This part insulates a magnet's coil from its iron leg and anchors two terminals. x runs from the lever's plane, y and z from the leg's centreline.

- Leg: 15 (y) x 3 (z) mm, up to a yoke at x = 41.3.
- Coil: 3,300 turns of 0.1 mm wire, copper fill 0.55 at most, then 0.2 mm of tape.
- Terminals: 2.8 x 0.8 mm strips along y, at x = 38.8, z = +3.7 and x = 31.3, z = -3.7. Shoulders face outwards at y = 10.2 and 9.2; 1.2 mm holes follow 3 mm further in. Their posts bend towards the opposite face from y = -8.4 and -9.4. Each takes 50 N along y.
- Side plates: inner faces at y = ±12.1, with windows 2.8 (x) x 2 (z) mm at x = 3.1, which must locate them in z. A rivet through the yoke sets them in x.

Stay within 10.2 mm in z and behind x = 1.7. Hot plastic is moulded over everything later, and must not drag the coil's leads. Test voltage 1,000 V; 20,000 a year.

I mould the bobbin directly on the leg and round the terminals. That needs no fitting gap, and plastic fills the terminals' holes and backs their shoulders against the 50 N. PBT-GF30 V0 is stiff and stands the later moulding.

A 0.9 mm wall covers the leg. Two flanges, 1 mm thick and 22.4 x 10 mm, stand 24.2 mm apart. A coil 2.1 mm deep has 50.8 mm² there for 25.9 mm² of copper, a fill of 0.51, and the flange rims still stand 0.3 mm above the tape on the broad faces.

Behind the coil, a block reaches to the yoke and holds the terminals. Three slots in each face, 1.1 x 14 mm, core it out to avoid thick plastic. Each lead has its own channel, 1.1 mm wide and 2.6 mm deep, so it lies out of the melt's way.

Pads at both flanges carry the side plates at 24.2 mm. Chamfered tongues, 2 mm high, reach 1.5 mm into the windows. Flanges, block and slots have 0.5° of draft.

The model, in FreeCAD:

```python
"""Bobbin. Moulded on the centre leg and round both terminals: a tube, two flanges, and a terminal block up to the yoke.

x = 0 lies 0.8 mm behind the lever's plane, so each x here is 0.8 less than in the brief.
"""

import FreeCAD as App
import Part
from FreeCAD import Vector
from math import radians, tan

body_w = 30.2
boss_h = 2.1
pole_out = 0.8
pole_x = -pole_out
core_w = 24.2
leg_w = 15
air_gap = 0.1  # the centre pole is ground back, so that remanence can't keep the lever
leg_t, yoke_x = 3, 40.5  # centre leg's thickness, inner face of the yoke
window_h = 2
tab_w, tab_hole = 2.8, 1.2
tab_t = 0.8
neck_w, neck_y, shank_y, shank_end = 1.6, -1.3, -7, -20  # along the terminal, from its seat: the face of a boss on the later moulding
anchor_y = -10  # a hole through which the bobbin locks the shank against the receptacle's push and pull
post_w, fold_y, fold_r = 1.2, -25.6, 1.3  # wire post, and its fold at half thickness
tab_x, tab_pitch, tab_z, tab_setback = 38, 7.5, 3.7, 1
bobbin_x, flange_t, flange_w, flange_h, bobbin_draft = 1.8, 1, 22.4, 10, 0.5
bobbin_wall = 0.9
pad_t, pad_h, tongue_l, tongue_lead = 0.9, 5, 1.5, 0.3
slot_w, slot_l, slot_y, slot_pitch, slots = 1.1, 14, 2.5, 2.5, 3  # they core out the terminal block
coil_l = 24.2
lead_y, lead_aside = -6.5, 1.9  # each lead's channel runs along the block and turns out beside its post
tube_w, tube_t = leg_w + 2 * bobbin_wall, leg_t + 2 * bobbin_wall
coil_x = bobbin_x + flange_t
coil_end = coil_x + coil_l
flange_xs = (coil_x - flange_t / 2, coil_end + flange_t / 2)
seats = [App.Placement(Vector(tab_x, body_w / 2 + boss_h, tab_z), App.Rotation()),
         App.Placement(Vector(tab_x - tab_pitch, body_w / 2 + boss_h - tab_setback, -tab_z),
                       App.Rotation(Vector(0, 1, 0), 180))]
sides = (1, -1)


def centred_box(length, width, height, x):
    """Box centred on the point x of the X axis."""
    return Part.makeBox(length, width, height, Vector(x - length / 2, -width / 2, -height / 2))


def rectangle(x1, y1, x2, y2):
    return [(x1, y1), (x2, y1), (x2, y2), (x1, y2)]


def drafted(outline, z, height):
    """Prism from z over height, narrowing by the draft; the outline is square-cornered and counterclockwise."""
    inset = abs(height) * tan(radians(bobbin_draft))
    near = [Vector(x, y, z) for x, y in outline]
    far = []
    for before, point, after in zip(near[-1:] + near[:-1], near, near[1:] + near[:1]):
        along = (point - before).normalize() + (after - point).normalize()
        far.append(point + Vector(-along.y * inset, along.x * inset, height))
    return Part.makeLoft([Part.makePolygon(near + near[:1]), Part.makePolygon(far + far[:1])], True, True)


def make_terminal():
    """The moulded-in length of the terminal: post up to its fold, shank and neck."""
    edge = [(post_w / 2, fold_y), (post_w / 2, shank_end), (tab_w / 2, shank_end), (tab_w / 2, shank_y),
            (neck_w / 2, shank_y), (neck_w / 2, neck_y)]
    outline = edge + [(-x, y) for x, y in reversed(edge)]
    points = [Vector(x, y, -tab_t / 2) for x, y in outline]
    terminal = Part.Face(Part.makePolygon(points + points[:1])).extrude(Vector(0, 0, tab_t))
    return terminal.cut(Part.makeCylinder(tab_hole / 2, 2 * tab_t, Vector(0, anchor_y, -tab_t)))


def lead_way(seat, width):
    """A lead's way in plan: from the coil along the terminal block, then out of its side to the post."""
    x, post_y = seat.Base.x - lead_aside, seat.Base.y + fold_y - fold_r
    start = coil_end - width
    return [(start, lead_y - width / 2), (x - width / 2, lead_y - width / 2),
            (x - width / 2, post_y - width / 2), (x + width / 2, post_y - width / 2),
            (x + width / 2, lead_y + width / 2), (start, lead_y + width / 2)]


# flanges, the second one with the terminal block
flange = rectangle(bobbin_x, -flange_w / 2, coil_x, flange_w / 2)
block_ys = [seat.Base.y + fold_y for seat in seats]
step_x = tab_x - tab_pitch / 2
block = [(coil_end, -flange_w / 2), (coil_end + flange_t, -flange_w / 2),
         (coil_end + flange_t, block_ys[1]), (step_x, block_ys[1]),
         (step_x, block_ys[0]), (yoke_x + flange_t, block_ys[0]),
         (yoke_x + flange_t, flange_w / 2), (coil_end, flange_w / 2)]
halves = [drafted(outline, 0, side * flange_h / 2) for outline in (flange, block) for side in sides]
bobbin = halves[0].multiFuse(halves[1:])
bobbin = bobbin.cut(Part.makeBox(2 * flange_t, 2 * flange_w, 2 * flange_h, Vector(yoke_x, -flange_w, -flange_h)))

tube = Part.makeBox(coil_l + flange_t, tube_w, tube_t, Vector(flange_xs[0], -tube_w / 2, -tube_t / 2))
tube = tube.makeFillet(bobbin_wall, [e for e in tube.Edges if e.BoundBox.XLength > coil_l])

pads = [centred_box(pad_t, core_w, pad_h, x) for x in flange_xs]  # pads that the side plates lie on

# one for each side plate's window
y, z = core_w / 2 + tongue_l, window_h / 2
corners = [(y, z - tongue_lead), (y - tongue_lead, z), (-y + tongue_lead, z), (-y, z - tongue_lead),
           (-y, -z + tongue_lead), (-y + tongue_lead, -z), (y - tongue_lead, -z), (y, -z + tongue_lead)]
points = [Vector(flange_xs[0] - pad_t / 2, *corner) for corner in corners]
tongues = Part.Face(Part.makePolygon(points + points[:1])).extrude(Vector(pad_t, 0, 0))

bobbin = bobbin.multiFuse([tube, tongues] + pads).removeSplitter()

for seat, side in zip(seats, sides):  # lead channels and coring, down to the tube
    outlines = [lead_way(seat, slot_w)]
    for n in range(slots):
        x = seat.Base.x - side * (tab_w + n * slot_pitch)
        outlines.append(rectangle(x - slot_w / 2, slot_y - slot_l / 2, x + slot_w / 2, slot_y + slot_l / 2))
    for outline in outlines:
        bobbin = bobbin.cut(drafted(outline, side * flange_h / 2, -side * (flange_h - tube_t) / 2))

leg_x = pole_x + air_gap
bobbin = bobbin.cut(Part.makeBox(yoke_x - leg_x, leg_w, leg_t, Vector(leg_x, -leg_w / 2, -leg_t / 2)))
for seat in seats:
    bobbin = bobbin.cut(make_terminal().transformed(seat.toMatrix()))

result = bobbin.removeSplitter()
Part.show(result)
```
